Students bolt grippers to this piece at the end of a robot arm, over and over. The tool side must follow ISO 9409-1-40-4-M6, and its face lies 14.5 mm above the datum, the floor of a recess 32 mm wide and 2 mm deep in the last reducer's output. That floor has four M3 threads on an 18 mm circle at 45°, a 3 mm dowel hole on the same circle at 0°, and an 11 mm opening in the middle that must be sealed against grease with an 11 × 1 O-ring. Around the output, screw heads on a 50 mm circle stand still, 3.5 mm above the datum. Peak torque is 16 Nm, the load 3 kg. The turning position needs a visible zero mark, which at zero lines up with a 3 mm notch in the fixed wrist housing, opposite the dowel hole (at 180°). We need 120 a year.

Tool screws go in and out constantly, so the threads should be steel: C45, turned from bar, then drilled, tapped and reamed on the mill, and blackened.

A 31.96 mm hub centres it in the output. The hub is 4 mm long, so the 50 mm flange clears the fixed screw heads by 0.5 mm. The standard's 25 mm recess runs down to a 3 mm floor, and the four M3 screws sit inside it. At 9 mm radius, 16 Nm is 444 N on each; carried by friction at 0.15, that needs about 3 kN of preload, so they should be class 12.9.

The M6 threads and the 6 mm pin hole are blind, 8 mm deep, so a long tool screw can't reach the reducer. Underneath, a 13 mm recess 0.8 mm deep squeezes the O-ring by a fifth. A 3 mm notch in the rim marks zero.

The part in FreeCAD (millimetres):

```python
"""Tool flange."""

import math

import FreeCAD as App
import Part
from FreeCAD import Vector

HAND = 93
PITCH = {3: 0.5, 4: 0.7, 5: 0.8, 6: 1.0, 8: 1.25}
CLEAR = {3: 3.4, 4: 4.5, 5: 5.5, 6: 6.6, 8: 9.0}
LEAD = 0.5  # lead-in chamfer of every seat
PLAY = 0.04  # comes off a pilot's diameter
DOWEL_GRIP = 0.03
SUNK = 2
FLAT_14 = dict(face=21.5, recess=32, out_circle=18, dowel=3)
FLANGE_SEAL = dict(recess=13, deep=0.8)
WRIST_LOW = -59
NOTCH_WIDE, NOTCH_DEEP = 3, 1.5
FLANGE_D, FLANGE_THICK, FLANGE_RECESS, FLANGE_CIRCLE, FLANGE_PIN, FLANGE_FLOOR = 50, 10.5, 25, 40, 6, 3
TOOL_DEEP = 8  # threads and pin hole are blind, so that nothing reaches the reducer's screws behind
FLANGE_LONG = HAND + WRIST_LOW - FLAT_14["face"] + SUNK

ORIGIN, Z = Vector(0, 0, 0), Vector(0, 0, 1)


def circle_of(diameter, count, start=0, centre=(0, 0)):
    """The places of a bolt circle."""
    turns = [math.radians(start + 360 * k / count) for k in range(count)]
    return [(centre[0] + diameter / 2 * math.cos(t), centre[1] + diameter / 2 * math.sin(t)) for t in turns]


def turned(*profile):
    """A body of revolution about Z through (radius, z)."""
    points = [Vector(r, 0, z) for r, z in profile]
    return Part.Face(Part.makePolygon(points + points[:1])).revolve(ORIGIN, Z, 360)


def rod(d, z0, z1, at=(0, 0)):
    return Part.makeCylinder(d / 2, abs(z1 - z0), Vector(*at, min(z0, z1)))


def cut_at(part, z, spots, tool):
    """Takes the tool out of the part at each spot of the face at height z."""
    return part.cut([tool.translated(Vector(x, y, z)) for x, y in spots])


def drilled(part, z, spots, d, depth):
    return cut_at(part, z, spots, rod(d, -depth, 0))


def tap_room(m, short=False):
    """How much deeper than a blind thread its drill goes; a short one, under a thin floor, has a flat bottom."""
    return (1.5 if short else 3) * PITCH[m]


def tapped(part, z, spots, m, depth, short=False):
    core, floor = (m - PITCH[m]) / 2, -depth - tap_room(m, short)
    return cut_at(part, z, spots, turned((0, 0), (m / 2, 0), (m / 2, -depth), (core, -depth), (core, floor), (0, floor)))


def reamed(part, z, spots, d, depth):
    """Blind H7 holes, with the drill 1 deeper."""
    return cut_at(part, z, spots, turned((0, 0), (d / 2, 0), (d / 2, -depth), (d / 2 - 0.1, -depth), (d / 2 - 0.1, -depth - 1), (0, -depth - 1)))


def notched(part, z, d, long):
    """A zero mark in the rim of a round face, on -X, opposite the dowel and pin holes."""
    mark = rod(NOTCH_WIDE, -long, 0, (d / 2 - NOTCH_DEEP + NOTCH_WIDE / 2, 0))
    return cut_at(part, z, [(0, 0)], mark.rotated(ORIGIN, Z, 180))


def seat(part, z, d, depth):
    """A bore with its lead-in."""
    return cut_at(part, z, [(0, 0)], turned((0, 0), (d / 2 + LEAD, 0), (d / 2, -LEAD), (d / 2, -depth), (0, -depth)))


HUB = (FLAT_14["recess"] - PLAY) / 2
FLANGE_LINE = [(HUB - LEAD, 0), (HUB, LEAD), (HUB, FLANGE_LONG - FLANGE_THICK), (FLANGE_D / 2 - LEAD, FLANGE_LONG - FLANGE_THICK), (FLANGE_D / 2, FLANGE_LONG - FLANGE_THICK + LEAD),
               (FLANGE_D / 2, FLANGE_LONG - LEAD), (FLANGE_D / 2 - LEAD, FLANGE_LONG)]
TOOL_HOLES, TOOL_PIN = circle_of(FLANGE_CIRCLE, 4, 45), [(FLANGE_CIRCLE / 2, 0)]
OUTPUT_HOLES, DOWEL_HOLE = circle_of(FLAT_14["out_circle"], 4, 45), [(FLAT_14["out_circle"] / 2, 0)]

# the seam of the turned body lies on -X, where the notch takes it away
flange = turned(*FLANGE_LINE, (0, FLANGE_LONG), (0, 0)).rotated(ORIGIN, Z, 180)
flange = seat(flange, FLANGE_LONG, FLANGE_RECESS, FLANGE_LONG - FLANGE_FLOOR)
flange = tapped(flange, FLANGE_LONG, TOOL_HOLES, 6, TOOL_DEEP, short=True)
flange = reamed(flange, FLANGE_LONG, TOOL_PIN, FLANGE_PIN, TOOL_DEEP)
flange = notched(flange, FLANGE_LONG, FLANGE_D, FLANGE_THICK)
flange = drilled(flange, FLANGE_FLOOR, OUTPUT_HOLES, CLEAR[3], FLANGE_FLOOR)
flange = drilled(flange, FLANGE_FLOOR, DOWEL_HOLE, FLAT_14["dowel"] - DOWEL_GRIP, FLANGE_FLOOR)
flange = flange.cut(rod(FLANGE_SEAL["recess"], 0, FLANGE_SEAL["deep"]))

result = flange.removeSplitter()
Part.show(result)
```
